A drone's battery case needs its top closed for good, since there is a lithium pouch inside. Measure from the case's front edge, its centreline and its rim.

The case is ABS, 29 x 83.5 mm outside with 2 mm corners and 1.1 mm walls. The bay's ceiling is 1.2 mm above the rim, and the pack slides under it, between guides that stand 0.15 mm off either side. The cell's top lies 0.9 mm below the rim, and that gap is for swelling; the cell ends 2.2 mm short of the case's rear edge.

In the left wall, a notch 9.2 mm wide, centred 8.6 mm from the front, holds a USB-C socket whose top is 1.3 mm below the rim. In the front wall, a notch 8.2 mm wide on the centreline holds the battery socket, which reaches 6 mm back and ends 0.1 mm below the rim. Both sit on a board 4.5 mm below the rim, from 1.3 to 15.9 mm from the front. The charger near the USB socket, about 8 mm left of the centreline and 7 mm from the front, gives off about 0.5 W while the pack charges, which it does out of the drone. Nobody should be able to open the case by hand. We need 100,000 a year.

Screws would need bosses that the case has no room for, and they could be opened. The lid is therefore moulded in the case's own ABS and welded on with ultrasound.

Flat on flat, the weld over the pouch would be weak and uneven. The underside therefore has an energy director, a ridge 0.3 mm high and 0.35 mm wide at its base, along the middle of the case's walls and broken at the two notches. Spread over the 1.1 mm walls, its melt lifts the lid by 0.05 mm at most. The model shows the lid as moulded, with the ridge still whole.

It is a flat plate, 1.1 mm thick, which would leave 0.1 mm under the ceiling if it lay right on the rim, and leaves at least 0.05 mm with the melt under it. The upper edges have a 0.3 mm chamfer.

Three small ribs locate it before welding, each with 0.1 mm to its wall. One runs across the rear, 0.8 mm deep, so it stays just above the cell's level. The other two stand inside the side walls, where there is depth for 1.5 mm: on the right over the board's edge, and on the left from 13.5 to 16.5 mm from the front, between the USB notch and the cell. The tab in the USB notch keeps the lid from sliding forward. Until the ridge melts, the lid stands 0.3 mm higher, and the rear rib still reaches 0.5 mm into the case. Elsewhere inside the walls the underside is flat and the swelling gap stays free.

With a rear rib of only 24.6 mm and none inside the left wall, the lid could slide about 0.6 mm to the left, and the bay's guides leave only 0.15 mm. The rear rib is therefore 26.6 mm long and reaches both side walls, with its rear corners rounded to 0.8 mm to follow the case's. It is 0.9 mm thick, because at 1.1 mm it would stand 0.1 mm over the cell's end and leave only 0.1 mm for swelling there.

On the left, a tab 9 mm wide reaches 1.2 mm down into the notch and closes it to within 0.15 mm of the USB socket, melt included. Three slots of 6.6 x 1.1 mm over the charger let its heat out and are too narrow for a finger. Everything stands on one side of the plate, so the mould is a simple straight pull.

The model, in build123d:

```python
"""Battery lid, drawn as moulded but in its welded place, so that its ridge reaches into the case's rim. The case's front edge is at y = 38, its centreline at x = 0 and its rim at z = 31.5; +x is left and +z is up."""

import math
from build123d import *

DRAFT = 1  # degrees
PACK_W = 29
PACK_Y = (38, 121.5)
PACK_Z = (19.5, 32.6)
PACK_WALL = 1.1
CHARGER = (26.4, 14.6, 1)
CHARGER_Z = 26
PACK_VENT_X = (5.3, 7.7, 10.1)
PACK_VENT = (6.6, 1.1)
CONNECTOR_Z = CHARGER_Z + CHARGER[2]
USB = (9, 3.2)
CONNECTOR_W = 8
WELD_RIDGE = (0.35, 0.3, 29)  # energy director: width at its base, height, lean of its flanks in degrees


def slope(degrees):
    return math.tan(math.radians(degrees))


def outline(corners, inset=0.0):
    """A closed wire through corners (x, y) or (x, y, radius), moved inward by inset."""
    points = [Vector(c[0], c[1]) for c in corners]
    sense = math.copysign(1, sum(a.cross(b).Z for a, b in zip(points, points[1:] + points[:1])))
    bends = []
    for k, corner in enumerate(corners):
        come, go = (points[k] - points[k - 1]).normalized(), (points[(k + 1) % len(points)] - points[k]).normalized()
        turn = math.atan2(come.cross(go).Z, come.dot(go))
        tip = points[k] + Vector(0, 0, sense).cross(come + go).normalized() * (inset / math.cos(turn / 2))
        r = max(corner[2] - inset * sense * math.copysign(1, turn), 0.15) if len(corner) > 2 else 0
        reach = r * math.tan(abs(turn) / 2)
        bends.append((tip - come * reach, tip + (go - come).normalized() * (r / math.cos(turn / 2) - r), tip + go * reach, r))
    edges = []
    for (a, middle, b, r), following in zip(bends, bends[1:] + bends[:1]):
        edges += [Edge.make_three_point_arc(a, middle, b)] if r else []
        edges += [Edge.make_line(b, following[0])] if (following[0] - b).length > 1e-6 else []
    return Wire(edges)


def prism(corners, z0, z1, inset=0.0, draft=DRAFT, on=Plane.XY):
    """The outline at z0, drawn to z1 and narrowing on the way by draft."""
    ends = ((z0, inset), (z1, inset + abs(z1 - z0) * slope(draft)))
    return Solid.make_loft([on.offset(z) * outline(corners, by) for z, by in ends], ruled=True)


def box(x0, x1, y0, y1, z0, z1, r=0.0, draft=0.0, on=Plane.XY):
    """A block on the rectangle at z0, with corner radius r, narrowing toward z1 by draft."""
    return prism([(x, y, r) if r else (x, y) for x, y in ((x0, y0), (x1, y0), (x1, y1), (x0, y1))], z0, z1, 0, draft, on)


def pack_plan():
    return [(x, y, 2) for x, y in ((-PACK_W / 2, PACK_Y[0]), (PACK_W / 2, PACK_Y[0]), (PACK_W / 2, PACK_Y[1]), (-PACK_W / 2, PACK_Y[1]))]


def charger_y():
    return PACK_Y[0] + PACK_WALL + 0.2 + CHARGER[1] / 2


def pack_vents(z):
    """Slots over the charger, from z up."""
    (length, width), y = PACK_VENT, charger_y() - 2
    return [box(x - width / 2, x + width / 2, y - length / 2, y + length / 2, z, z + PACK_WALL, width / 2) for x in PACK_VENT_X]


def weld_ridge(z):
    """The energy director, from z down along the middle of the case's walls; it stops short of the two notches."""
    (width, height, flank), y = WELD_RIDGE, charger_y()
    outside = prism(pack_plan(), z, z - height, (PACK_WALL - width) / 2, flank)
    inside = prism(pack_plan(), z, z - height, (PACK_WALL + width) / 2, -flank)
    front, left = CONNECTOR_W / 2 + 0.3, USB[0] / 2 + 0.3
    return outside - inside - box(-front, front, PACK_Y[0] - 1, PACK_Y[0] + 2, z - 1, z + 1) - box(PACK_W / 2 - 2, PACK_W / 2 + 1, y - left, y + left, z - 1, z + 1)


rim, inner, rear = PACK_Z[1] - PACK_WALL, PACK_W / 2 - PACK_WALL - 0.1, PACK_Y[1] - PACK_WALL - 0.1
with BuildPart() as lid:
    add(prism(pack_plan(), rim, PACK_Z[1], draft=0))
    chamfer(lid.edges().group_by(Axis.Z)[-1], 0.3)
    add(pack_vents(rim), mode=Mode.SUBTRACT)
    add(prism([(-inner, rear - 0.9), (inner, rear - 0.9), (inner, rear, 0.8), (-inner, rear, 0.8)], rim, rim - 0.8, draft=0))  # rib inside the case's rear wall, clear of the cell; the next two stand inside its right and left walls
    add(box(-inner, PACK_WALL - inner, PACK_Y[0] + 3, PACK_Y[0] + 12, rim, rim - 1.5))
    add(box(inner - PACK_WALL, inner, PACK_Y[0] + 13.5, PACK_Y[0] + 16.5, rim, rim - 1.5))
    add(weld_ridge(rim))
    add(box(inner - 0.1, PACK_W / 2 - 0.1, charger_y() - USB[0] / 2, charger_y() + USB[0] / 2, rim, CONNECTOR_Z + USB[1] + 0.1))  # closes the notch over the USB socket

result = lid.part
```
